Middle housing of a small servo: motor and angle sensor below, gears above. Millimetres; x along the case, z up from the middle of the closed servo's underside.
- Covers meet it at z 4.4 (40.3 x 19.6) and 25.4 (40.7 x 20). Four 2 mm screws pass at x ±18.1, y ±7.7.
- Motor at x 10.15: 17 mm can, face at z 21, nose 4.8 x 1.5, hole of 1.6 in the face at y 4.8. Its 4.1 mm pinion (z 22.7 to 25.2) meets a 15.1 mm wheel at x 1.15.
- Gear pins: 2 mm at x 1.15, gear seat z 23.5; 1.5 mm at x 10.15, gear seat z 29.6, inside a turning cup of 7 mm bore. The upper cover holds both pins' upper ends.
- Bearing, bore 6, at x -9.85, z 25.2 to 27.7; 100 N sideways.
- Sensor below it: 9.5 square, top z 21.9, 4 mm bush; ears' tops z 17.6, screws 7 mm either side along x. The output turns its shaft by two jaws, 3.6 across, which reach down through the bearing to z 25.
- Circuit board's top: z 6.
- 100,000 a year; moulds without slides.

Motor and gears need rooms on opposite sides of one floor, so I mould the case in glass-filled PBT, cored from above and below, with a 1.2 mm deck between. PBT takes up little water, which keeps the gear centres true.

The outer pin stands right above the motor's pinion. A hood of 6.6 mm covers the pinion and carries the pin, and fits inside the turning cup. The wheel's path cuts a window in its side, where core and cavity meet, so no slide is needed. Both pins are pressed in by 0.015 mm.

The bearing slides on a hollow spigot of 5.99 mm. At its foot, 100 N x 3.25 mm gives about 13 MPa. Its bore centres the sensor's bush.

Below, a peg enters the hole in the motor's face and stops the can from turning. An arc-shaped cradle steadies the can, two bosses take the sensor's screws, and four ledges seat the board.

The part in CadQuery (millimetres):

```python
"""Middle case."""

import cadquery as cq
from math import radians, tan

LENGTH = 40.7
WIDTH = 20
CORNER_R = 0.7
LOWER_SEAM_Z = 4.4
UPPER_SEAM_Z = 25.4
SEAM_BREAK = 0.1
WALL = 1.2
DRAFT = 0.5
COVER_DRAFT = 1
BASE_DRAFT = 4
LIP, LIP_PLAY = 0.8, 0.1
LEAD_IN = 0.2
SCREW_X, SCREW_Y = 18.1, 7.7
POST_R, POST_CORNER_R, POST_FILLET, FLOOR_FILLET = 2.05, 1.6, 0.55, 0.3

# Shift and head are in modules
FIRST_COUNT, FIRST_MODULE, FIRST_SHIFT, FIRST_HEAD = 49, 0.3, -0.35, 1
FIRST_TIP_R = (FIRST_COUNT / 2 + FIRST_SHIFT + FIRST_HEAD) * FIRST_MODULE
OUTPUT_FROM_END = 10.5
OUTPUT_CENTRES, MOTOR_CENTRES = 11, 9
OUTPUT_X = OUTPUT_FROM_END - LENGTH / 2
CENTRE_X = OUTPUT_X + OUTPUT_CENTRES
MOTOR_X = CENTRE_X + MOTOR_CENTRES
DECK_Z = 23.2
CEILING_Z = DECK_Z - WALL
FIRST_Z = 23.5
CENTRE_PIN_D = 2
OUTER_PIN_D = 1.5
PIN_GRIP = 0.015
CENTRE_BOSS_D = 4.2
CENTRE_PIN_Z = 21.7
OUTER_PIN_Z = 27.4
HOOD_R, HOOD_Z, HOOD_BOSS_Z, POCKET_D, POCKET_Z = 3.3, 26.7, 29.6, 4.88, 25.6
HOOD_BOSS_D, HOOD_CLEAR = 3.8, 0.15
BEARING_W = 2.5
LOWER_BEARING_Z = 25.2
JOURNAL_D = 5.99
SPIGOT_SHOULDER_D = 6.6
BOARD_Z = 5.2
BOARD_T = 0.8
BOARD_TOP_Z = BOARD_Z + BOARD_T
LEDGE_X, LEDGE_T, LEDGE_OUT = (-13, -7), 1, 0.7
MOTOR_D = 17
MOTOR_L = 15
MOTOR_PLAY = 0.1
MOTOR_TOP_Z = BOARD_TOP_Z + MOTOR_L
PEG_Y = 4.8
PEG_D = 1.5
PEG_H = 1
PEG_BOSS_D = 3.2
CRADLE_T, CRADLE_REACH, CRADLE_H = 1.2, 6, 7
POT_W, POT_H, POT_CORNER_R, POT_PLAY, POT_RIM_T, POT_RIM_H = 9.5, 5.3, 0.8, 0.1, 0.9, 3
POT_Z = CEILING_Z - POT_PLAY - POT_H
POT_EAR_PITCH = 14
POT_EAR_T = 1
POT_BOSS_D = 4
POT_WEB_T = 2.6
POT_WEB_L = 3.5
POT_EAR_Z = POT_Z + POT_EAR_T  # the ears seat on their bosses here
POT_BORE = 4.06
POT_SCREWS = [(OUTPUT_X + side * POT_EAR_PITCH / 2, 0) for side in (-1, 1)]
PILOT_D = 1.7
PASSAGE_D = 2.2
POT_PILOT_L = 4.7
CASE_TAPER = 2 * (UPPER_SEAM_Z - LOWER_SEAM_Z) * tan(radians(DRAFT))
LOWER_WALL, UPPER_WALL = CASE_TAPER / 2 + 1, 1.1  # from the case's full size to its room, at each seam
SCREWS = [(sx * SCREW_X, sy * SCREW_Y) for sx in (-1, 1) for sy in (-1, 1)]
PASSAGE_WAIST_Z = (LOWER_SEAM_Z + UPPER_SEAM_Z) / 2
SPIGOT_TOP_Z = LOWER_BEARING_Z + BEARING_W


def level(z, x=0):
    return cq.Workplane("XY", origin=(x, 0, z))


def cone(x, y, z, r, end_r, height):
    """A cone that stands on z, or hangs from it with a negative height."""
    return cq.Workplane(
        obj=cq.Solid.makeCone(r, end_r, abs(height), cq.Vector(x, y, z), cq.Vector(0, 0, height))
    )


def tapered(outline, sizes, z, height, angle=DRAFT, x=0):
    """An outline drawn up (or down, with a negative height) with draft: it narrows as it goes."""
    shrink = abs(height) * tan(radians(angle))
    end = outline(*sizes, shrink).moved(cq.Location(cq.Vector(0, 0, height)))
    return level(z, x).placeSketch(outline(*sizes, 0), end).loft(ruled=True)


def rounded_outline(length, width, r, shrink):
    return (
        cq.Sketch()
        .rect(length - 2 * shrink, width - 2 * shrink)
        .vertices()
        .fillet(r - shrink)
        .reset()
    )


def room_outline(wall, inset, shrink):
    """The inside of the case, between its walls and its four screw posts."""
    inset = inset + shrink
    post = POST_R + inset
    on_wall = ">X or <X or >Y or <Y"
    return (
        cq.Sketch()
        .rect(LENGTH - 2 * (wall + inset), WIDTH - 2 * (wall + inset))
        .rarray(2 * (SCREW_X + POST_R), 2 * (SCREW_Y + POST_R), 2, 2)
        .rect(2 * (POST_R + post), 2 * (POST_R + post), mode="s")
        .reset()
        .vertices(f"not ({on_wall})")
        .fillet(POST_CORNER_R + inset)
        .reset()
        .vertices(on_wall)
        .fillet(POST_FILLET - shrink)
        .reset()
    )


def screw_passage(z, length):
    """The four case screws' holes, which widen from z upward or downward."""
    return (
        level(z + length)
        .pushPoints(SCREWS)
        .circle(PASSAGE_D / 2 + abs(length) * tan(radians(DRAFT)))
        .extrude(-length, taper=DRAFT)
    )


def pin_socket(x, d, mouth_z, floor_z):
    socket = level(mouth_z, x).circle(d / 2).extrude(floor_z - mouth_z)
    return socket.union(cone(x, 0, mouth_z, d / 2 + LEAD_IN, d / 2 - LEAD_IN, -2 * LEAD_IN))


def hood_relief():
    """Where the first gear runs past the hood; it opens the pinion's window."""
    r, h = FIRST_TIP_R + HOOD_CLEAR, HOOD_BOSS_Z - DECK_Z
    return cone(CENTRE_X, 0, DECK_Z, r, r + h * tan(radians(DRAFT)), h)


def pinion_pocket():
    return level(MOTOR_TOP_Z, MOTOR_X).circle(POCKET_D / 2).extrude(POCKET_Z - MOTOR_TOP_Z, taper=DRAFT)


def hood():
    """It stands over the motor's pinion and carries the outer pin."""
    dome = level(DECK_Z, MOTOR_X).circle(HOOD_R).extrude(HOOD_Z - DECK_Z, taper=COVER_DRAFT)
    boss = level(HOOD_Z, MOTOR_X).circle(HOOD_BOSS_D / 2).extrude(HOOD_BOSS_Z - HOOD_Z, taper=COVER_DRAFT)
    return dome.union(boss).cut(hood_relief())


def cradle():
    """An arc round the motor's can, tied to both side walls."""
    bore = MOTOR_D / 2 + MOTOR_PLAY
    end = level(CEILING_Z, MOTOR_X - CRADLE_REACH)
    ties = end.rect(2 * CRADLE_T, WIDTH).extrude(-CRADLE_H, taper=COVER_DRAFT)
    reach = (
        level(CEILING_Z, MOTOR_X - CRADLE_REACH)
        .moveTo(-LENGTH / 2, 0)
        .rect(LENGTH, LENGTH)
        .extrude(-CRADLE_H, taper=COVER_DRAFT)
    )
    return (
        level(CEILING_Z, MOTOR_X)
        .circle(bore + CRADLE_T)
        .extrude(-CRADLE_H, taper=COVER_DRAFT)
        .union(ties)
        .intersect(reach)
        .cut(cone(MOTOR_X, 0, CEILING_Z, bore, bore + CRADLE_H * tan(radians(COVER_DRAFT)), -CRADLE_H))
    )


def pot_rim():
    seat = POT_W + 2 * POT_PLAY
    outside = (seat + 2 * POT_RIM_T, seat + 2 * POT_RIM_T, POT_RIM_T + POT_CORNER_R)
    inside = (seat, seat, POT_CORNER_R)
    rim = tapered(rounded_outline, outside, CEILING_Z, -POT_RIM_H, COVER_DRAFT, OUTPUT_X)
    return rim.cut(tapered(rounded_outline, inside, CEILING_Z, -POT_RIM_H, -COVER_DRAFT, OUTPUT_X))


def lower_room():
    """The room under the deck, less the motor's cradle, the potentiometer's seat and the board's ledges."""
    room = (
        tapered(room_outline, (LOWER_WALL, 0), LOWER_SEAM_Z, CEILING_Z - LOWER_SEAM_Z)
        .faces(">Z")
        .edges()
        .fillet(FLOOR_FILLET)
    )
    room = room.cut(cradle())
    # Collar and bosses on which the motor's face bears. One peg takes the can's torque, and lets it in one way round only.
    for x, y, r in (
        (MOTOR_X, 0, POCKET_D / 2 + WALL),
        (MOTOR_X, PEG_Y, PEG_BOSS_D / 2),
        (CENTRE_X, 0, CENTRE_BOSS_D / 2),
    ):
        room = room.cut(level(MOTOR_TOP_Z).moveTo(x, y).circle(r).extrude(CEILING_Z - MOTOR_TOP_Z))
    room = room.cut(cone(MOTOR_X, PEG_Y, MOTOR_TOP_Z - PEG_H, PEG_D / 2 - LEAD_IN, PEG_D / 2, LEAD_IN))
    room = room.cut(
        level(MOTOR_TOP_Z - PEG_H + LEAD_IN).moveTo(MOTOR_X, PEG_Y).circle(PEG_D / 2).extrude(PEG_H - LEAD_IN)
    )
    # Potentiometer's rim, and a screw boss on either side of it, webbed to the end wall and to the cradle
    room = room.cut(pot_rim())
    for side in (-1, 1):
        x = side * POT_EAR_PITCH / 2
        boss = (
            level(CEILING_Z, OUTPUT_X)
            .moveTo(x, 0)
            .circle(POT_BOSS_D / 2)
            .extrude(POT_EAR_Z - CEILING_Z, taper=COVER_DRAFT)
        )
        web = (
            level(CEILING_Z, OUTPUT_X)
            .moveTo(x + side * POT_WEB_L / 2, 0)
            .rect(POT_WEB_L, POT_WEB_T)
            .extrude(POT_EAR_Z - CEILING_Z, taper=COVER_DRAFT)
        )
        room = room.cut(boss.union(web))
    # Ledges on which the board is seated
    spread = 2 * (CEILING_Z - BOARD_TOP_Z) * tan(radians(DRAFT))
    ledges = (
        level(CEILING_Z)
        .pushPoints([(x, side * (WIDTH / 2 - LOWER_WALL)) for x in LEDGE_X for side in (-1, 1)])
        .rect(LEDGE_T + spread, 2 * LEDGE_OUT + spread)
        .extrude(BOARD_TOP_Z - CEILING_Z, taper=DRAFT)
    )
    return room.cut(ledges)


def pot_bore():
    """It centres the potentiometer's bush on the spigot, and leaves the output's jaws free."""
    bore = level(CEILING_Z, OUTPUT_X).circle(POT_BORE / 2).extrude(SPIGOT_TOP_Z - CEILING_Z, taper=DRAFT)
    return bore.union(
        cone(OUTPUT_X, 0, CEILING_Z, POT_BORE / 2 + LEAD_IN, POT_BORE / 2 - LEAD_IN, 2 * LEAD_IN)
    )


def spigot():
    """The lower bearing's inner ring slides over it, down to the shoulder."""
    journal = (
        level(DECK_Z, OUTPUT_X)
        .circle(JOURNAL_D / 2)
        .extrude(SPIGOT_TOP_Z - DECK_Z)
        .edges(">Z")
        .chamfer(LEAD_IN)
    )
    return level(DECK_Z, OUTPUT_X).circle(SPIGOT_SHOULDER_D / 2).extrude(LOWER_BEARING_Z - DECK_Z).union(journal)


case = (
    tapered(rounded_outline, (LENGTH, WIDTH, CORNER_R), UPPER_SEAM_Z, LOWER_SEAM_Z - UPPER_SEAM_Z)
    .faces("<Z")
    .edges()
    .chamfer(SEAM_BREAK)
)
# Lip and sunk gear deck
case = case.union(tapered(room_outline, (UPPER_WALL, LIP_PLAY), UPPER_SEAM_Z, LIP, BASE_DRAFT))
case = case.cut(
    tapered(room_outline, (UPPER_WALL, LIP + 2 * LIP_PLAY), UPPER_SEAM_Z + LIP, DECK_Z - UPPER_SEAM_Z - LIP)
)
case = case.union(spigot())
# Thrust pad of the first gear, and the hood
case = case.union(level(DECK_Z, CENTRE_X).circle(CENTRE_BOSS_D / 2).extrude(FIRST_Z - DECK_Z))
case = case.union(hood())
case = case.cut(lower_room())
case = case.cut(pinion_pocket())
case = case.cut(pot_bore())
# Pin sockets, the potentiometer screws' pilots and the screw passages
case = case.cut(pin_socket(CENTRE_X, CENTRE_PIN_D - PIN_GRIP, FIRST_Z, CENTRE_PIN_Z))
case = case.cut(pin_socket(MOTOR_X, OUTER_PIN_D - PIN_GRIP, HOOD_BOSS_Z, OUTER_PIN_Z))
case = case.cut(
    level(POT_EAR_Z).pushPoints(POT_SCREWS).circle(PILOT_D / 2).extrude(POT_PILOT_L, taper=DRAFT)
)
for x, y in POT_SCREWS:
    case = case.cut(cone(x, y, POT_EAR_Z, PASSAGE_D / 2, PASSAGE_D / 2 - 2 * LEAD_IN, 2 * LEAD_IN))
for end in (LOWER_SEAM_Z, UPPER_SEAM_Z):
    case = case.cut(screw_passage(PASSAGE_WAIST_Z, end - PASSAGE_WAIST_Z))

result = case
```
